In a pool cleaner (30,000 a year), this piece closes the space between hull and deck, so that the pump draws only through the filter, and carries the handle's 250 N, mostly forward but with 112 N upward, from the grip at y −198 into the hull. With x from the centre, y rearward and z up from the floor, the hull's rim lies at z 146, its front wall's inner face at y −161.5, and its 4.2 mm screws at (±60, 157) and (±146, −84); the deck's underside is z = 230.2 + 0.155y, open over x ±124, y −129 to 128, with hinge troughs 29 wide at x ±82 down to z 231.7. Screws join the handle (4.2 mm; ±104, −147; ±116, −133), shell (3.5 mm; ±131.5, −70 and 62) and nose (3.5 mm; ±45, −156.5); floats have 3.7 mm sockets at (±158, −25) and (±140, 135); and hull slots need shutting in the side walls (outer faces at x ±137) at y 110 (30 wide, above z 130) and over the 20.5 mm cable sleeve at (−117, −164), z 102, which runs rearward and 25° toward the centre.

The handle's pull decides the material: 250 N over four screws is 62 N each on average, but the grip lies 72 mm ahead of the handle's rear bearing on the deck (y −126), and the screws only 21 and 7 mm. The 112 N of lift therefore prises each front screw with 112 × 72 × 21 / (2 × (21² + 7²)), about 170 N, at every lift. That is 5 MPa under an 8 mm head, so I mould it in glass-filled PP.

A 2.4 mm wall rises from a 2.5 mm flange to a narrow ring under the deck, with 1.2 mm fillets at the flange. Each handle screw passes a 10.5 mm boss, tied to the wall by a 3.2 mm rib. Most of the pull is forward, so a 72 mm wide tongue hangs 0.3 mm behind the hull's front wall and shares the shear with the screws.

The side screws place the piece; the rear holes are slots, which leave room for moulding tolerance. Further tongues drop into the shaft and cable slots. They shut the shaft slots without extra parts. In the cable slot, a tongue with a round end above the round sleeve would leave about 40 mm² open on each side, up to 4.5 mm wide, where the pump would draw unfiltered water. So this tongue has a hollow end of 10.5 mm radius that straddles the sleeve down to z 108, with 0.5 mm of play to the slot's sides. Its tips are 1.4 mm wide there and would get too thin to mould further down, so about 5 mm² stays open under each, up to 2.2 mm wide, and lets a little unfiltered water by. The floats push onto four 4.3 mm pegs, tight in their 3.7 mm sockets. Notches clear the hinge troughs.

The part in build123d (millimetres):

```python
"""Well. It closes the hull between tub and lid, so that the pump draws through the filter, and takes the handle's pull into the tub."""

from math import acos, copysign, cos, radians, tan
from build123d import *

DRAFT = tan(radians(1))
LOW_DRAFT = tan(radians(0.6))  # ribs, bores and deep hidden walls
SHUT_OFF = tan(radians(4))  # notches, where the mould's halves shut on each other
SIDES = (1, -1)  # left (+X) and right
ENDS = (-1, 1)  # front and rear
AXLE_Y, AXLE_Z = 145, 68
MODULE = 2
RING_TEETH = 54
DRIVE_TEETH = 14
SLEEVE_D = 28
DRIVE_RISE = 30
DRIVE_OFFSET = MODULE * (RING_TEETH - DRIVE_TEETH) / 2
DRIVE_Y = AXLE_Y - DRIVE_OFFSET * cos(radians(DRIVE_RISE))
FRAME_X = 137
FRAME_R = 62
POLE_Y = -30
SEAT_Z, SEAT_SLOPE = 233, 0.155  # the sloping plane on which the lid shuts
SKIN_WALL = 2.8
OPENING = [(0, -129), (124, -129, 36), (124, 80, 30), (92, 128, 30), (0, 128)]
RECESS_Y = 146
HINGE_X = 82
HINGE_Z = 243
KNUCKLE_HALF, KNUCKLE_R, KNUCKLE_FRONT, KNUCKLE_PLAY = 12, 8, 118, 0.5
HANDLE_SCREWS = [(s * x, y) for s in SIDES for x, y in ((104, -147), (116, -133))]  # through well and nose
HANDLE_SEAT = 8.5
NOSE_SCREWS = [(s * 45, -156.5) for s in SIDES]  # from below, through the well's flange
SHELL_SCREWS = [(s * x, y) for s in SIDES for x, y in ((131.5, -70), (131.5, 62))]
RELIEF_X = -130
RELIEF_Y = -192
RELIEF_D = 20.5
RELIEF_BEND = 21
RELIEF_HEADING = 25
RELIEF_Z = 102.3
TUB_Y = 164
TUB_TOP = 146
TUB_WALL = 2.5
TUB_LIP = 146
WELL_PLAN = [(0, -130.2), (40, -130.7, 100), (86, -142, 30), (106.5, -157, 5), (126, -134, 40), (140, -100, 25), (140, 85, 30), (100, 141.5, 30), (0, 141.5)]
WELL_WALL, WELL_FLANGE = 2.4, (176, 166, 45)
WELL_REAR, WELL_SIDE = [(s * 60, 157) for s in SIDES], [(s * TUB_LIP, -84) for s in SIDES]
FLOAT_PEGS = [(158, -25), (140, 135)]


def corners(points, grow=0):
    """A counter-clockwise outline of (x, y) or (x, y, radius), moved outward by grow."""
    moved = []
    for a, b, c in zip([points[-1], *points], points, [*points[1:], points[0]]):
        p, u, v = Vector(*b[:2]), (Vector(*b[:2]) - Vector(*a[:2])).normalized(), (Vector(*c[:2]) - Vector(*b[:2])).normalized()
        turn = u.cross(v).Z
        if abs(turn) > 1e-9:
            radius = max(b[2] + grow * (1 if turn > 0 else -1), 0.3) if len(b) > 2 else 0
            moved.append((p + Vector(u.Y + v.Y, -u.X - v.X) * (grow / (1 + u.dot(v))), u, v, radius))
    return moved


def outline(points, grow=0):
    runs = []
    for p, u, v, radius in corners(points, grow):
        half = acos(u.dot(v)) / 2
        runs.append((p - u * radius * tan(half), p + (v - u).normalized() * radius * (1 / cos(half) - 1), p + v * radius * tan(half)))
    edges = []
    for (a, m, b), after in zip(runs, [*runs[1:], runs[0]]):
        edges += [Edge.make_three_point_arc(a, m, b)] if (a - b).length > 1e-6 else []
        edges += [Edge.make_line(b, after[0])] if (b - after[0]).length > 1e-6 else []
    return Wire(edges)


def both_sides(half):
    """The whole outline from its +X half."""
    return [*half, *((-p[0], *p[1:]) for p in half[::-1] if p[0])]


def oblong(x0, x1, y0, y1, radius=0):
    return [(x, y, radius)[: 3 if radius else 2] for x, y in ((x0, y0), (x1, y0), (x1, y1), (x0, y1))]


def prism(points, z0, z1, grow=0, draft=0, on=Plane.XY):
    """An outline drawn from z0 to z1. With draft it narrows on the way."""
    first = outline(points, grow).moved(Pos(0, 0, z0))
    if not draft:
        return on * Solid.extrude(Face(first), (0, 0, z1 - z0))
    return on * Solid.make_loft([first, outline(points, grow - draft * abs(z1 - z0)).moved(Pos(0, 0, z1))], ruled=True)


def post(x, y, z0, z1, d, draft=0, on=Plane.XY):
    """A round pin from z0 to z1, d across at z1; with draft it is wider at z0."""
    foot, height = Plane((x, y, z0), z_dir=(0, 0, 1 if z1 > z0 else -1)), abs(z1 - z0)
    return on * (Solid.make_cone(d / 2 + draft * height, d / 2, height, foot) if draft else Solid.make_cylinder(d / 2, height, foot))


def pilot(x, y, mouth, floor, screw, on=Plane.XY):
    """The cored hole for a thread-forming screw."""
    return post(x, y, mouth, floor, 0.8 * screw - 2 * LOW_DRAFT * abs(floor - mouth), LOW_DRAFT, on)


def level_edges(part, z):
    return part.edges().filter_by(Plane.XY).filter_by_position(Axis.Z, z - 0.01, z + 0.01)


def roots(part, z):
    """The edges in which walls, ribs and bosses stand on a flange at this height."""
    rim = part.faces().filter_by(Plane.XY).filter_by_position(Axis.Z, z - 0.01, z + 0.01).sort_by(lambda face: face.bounding_box().diagonal)[-1].outer_wire()
    return level_edges(part, z) - rim.edges()


def seat(y, over=0):
    return SEAT_Z + SEAT_SLOPE * y + over


def above(z, slope):
    """All that lies over a plane that rises toward the tail."""
    return prism([(-300, z - 300 * slope), (300, z + 300 * slope), (300, 420), (-300, 420)], -300, 300, on=Plane.YZ)


def over_seat(over):
    return above(seat(0, over), SEAT_SLOPE)


def opening(grow, draft=0):
    return prism(both_sides(OPENING), 195, 300, grow, draft)


def hinge_troughs(grow):
    """The walls round the deck's notches for the lid's hinge knuckles, under the deck."""
    half, floor = KNUCKLE_HALF + KNUCKLE_PLAY + 2, HINGE_Z - KNUCKLE_R - KNUCKLE_PLAY - SKIN_WALL - grow
    return [prism(oblong(s * HINGE_X - half, s * HINGE_X + half, KNUCKLE_FRONT - 8, RECESS_Y), floor, 280, grow, -SHUT_OFF) for s in SIDES]


RELIEF_PLACE = Location((RELIEF_X, RELIEF_Y, RELIEF_Z), (0, 0, -RELIEF_HEADING))


def cable_slot(grow):
    """The strain relief (the cable's sleeve) drops into it; a tongue of the well follows from above."""
    r, half = RELIEF_D / 2 + grow, lambda z: RELIEF_D / 2 + grow + 0.03 + SHUT_OFF * z
    return prism(both_sides([(half(-r), -r, r - 0.2), (half(50), 50)]), -RELIEF_BEND, -RELIEF_BEND - 22, on=Plane.XZ).moved(RELIEF_PLACE)


SLOT_R = SLEEVE_D / 2 + 0.8


def well_body(inset):
    return prism(both_sides(WELL_PLAN), TUB_TOP - inset, 265, 1.2 - inset, LOW_DRAFT) - over_seat(-SKIN_WALL - inset)


top = TUB_TOP + TUB_WALL
with BuildPart() as well:
    add(well_body(0))
    half_x, half_y, radius = WELL_FLANGE
    add(prism(oblong(-half_x, half_x, -half_y, half_y, radius), TUB_TOP, top))
    fillet(roots(well, top), WELL_WALL / 2)
    add(well_body(WELL_WALL), mode=Mode.SUBTRACT)
    fillet(well.faces().filter_by(lambda face: face.normal_at().Z < -0.9).sort_by(Axis.Z)[-1].edges(), WELL_WALL / 2)
    # bosses for shell and handle, with ribs that take their pull into the wall
    inside = [post(x, y, seat(y, 1), seat(y, -15), 7, DRAFT) for x, y in SHELL_SCREWS] + [post(x, y, seat(y), seat(y, -HANDLE_SEAT), 10.5, DRAFT) for x, y in HANDLE_SCREWS]
    inside += [prism(oblong(*sorted((x, x * 1.1)), y - 0.9, y + 0.9), seat(y, 1), seat(y, -14), 0, LOW_DRAFT) for x, y in SHELL_SCREWS]
    for x, y in HANDLE_SCREWS:
        inside += [prism(oblong(0, 14, -1.6, 1.6), seat(y), seat(y, -HANDLE_SEAT), 0, DRAFT, Plane((x, y), x_dir=(x, y - POLE_Y), z_dir=(0, 0, 1)))]
    add([shape & well_body(1) for shape in inside])
    add([post(s * x, y, top - 1, top + 16, 4.3, LOW_DRAFT) for s in SIDES for x, y in FLOAT_PEGS])
    add([prism(oblong(*sorted((x - copysign(6, x), x + copysign(4, x))), y + k * 6 - 0.9, y + k * 6 + 0.9), top - 1, top + 12, 0, DRAFT) for x, y in WELL_SIDE for k in ENDS])
    # tongues in the tub's slots, over the side frames and over the strain relief, and one that bears on the tub's front wall
    add([prism(oblong(s * (FRAME_X - 1.3) - 1.1, s * (FRAME_X - 1.3) + 1.1, DRIVE_Y - SLOT_R - 0.2, DRIVE_Y + SLOT_R + 0.2), top - 1, AXLE_Z + FRAME_R - 12, 0, LOW_DRAFT) for s in SIDES])
    hollow = post(0, 0, -RELIEF_BEND, -RELIEF_BEND - 22, RELIEF_D + 0.5, on=Plane.XZ).moved(RELIEF_PLACE)  # here the cable's tongue straddles the sleeve
    add((cable_slot(-0.45) & prism(oblong(-150, -90, -TUB_Y + 0.1, -TUB_Y + 2.3), top - 1, RELIEF_Z + 5.7, 0, LOW_DRAFT)) - hollow)
    add(prism(oblong(-36, 36, -TUB_Y + TUB_WALL + 0.3, -TUB_Y + 2 * TUB_WALL + 0.3), top - 1, TUB_TOP - 6, 0, 2 * DRAFT))
    add(opening(0.6, -LOW_DRAFT) & over_seat(-20) & well_body(WELL_WALL + 0.2).moved(Pos(0, 0, 10)), mode=Mode.SUBTRACT)
    add(hinge_troughs(0.3), mode=Mode.SUBTRACT)
    holes = [pilot(x, y, seat(y, -2), seat(y, -15), 3.5) for x, y in SHELL_SCREWS] + [post(x, y, seat(y), seat(y, -HANDLE_SEAT), 4.6, LOW_DRAFT) for x, y in HANDLE_SCREWS]
    holes += [post(x, y, TUB_TOP - 1, top + 1, d) for places, d in ((WELL_SIDE, 4.6), (NOSE_SCREWS, 4.2)) for x, y in places]
    holes += [post(x, y, top, top + 2, 8.8) for x, y in WELL_SIDE]
    add(holes + [prism(oblong(x - 2.5, x + 2.5, y - 3.2, y + 3.2, 2.4), TUB_TOP - 1, top + 1) for x, y in WELL_REAR], mode=Mode.SUBTRACT)

result = well.part
```
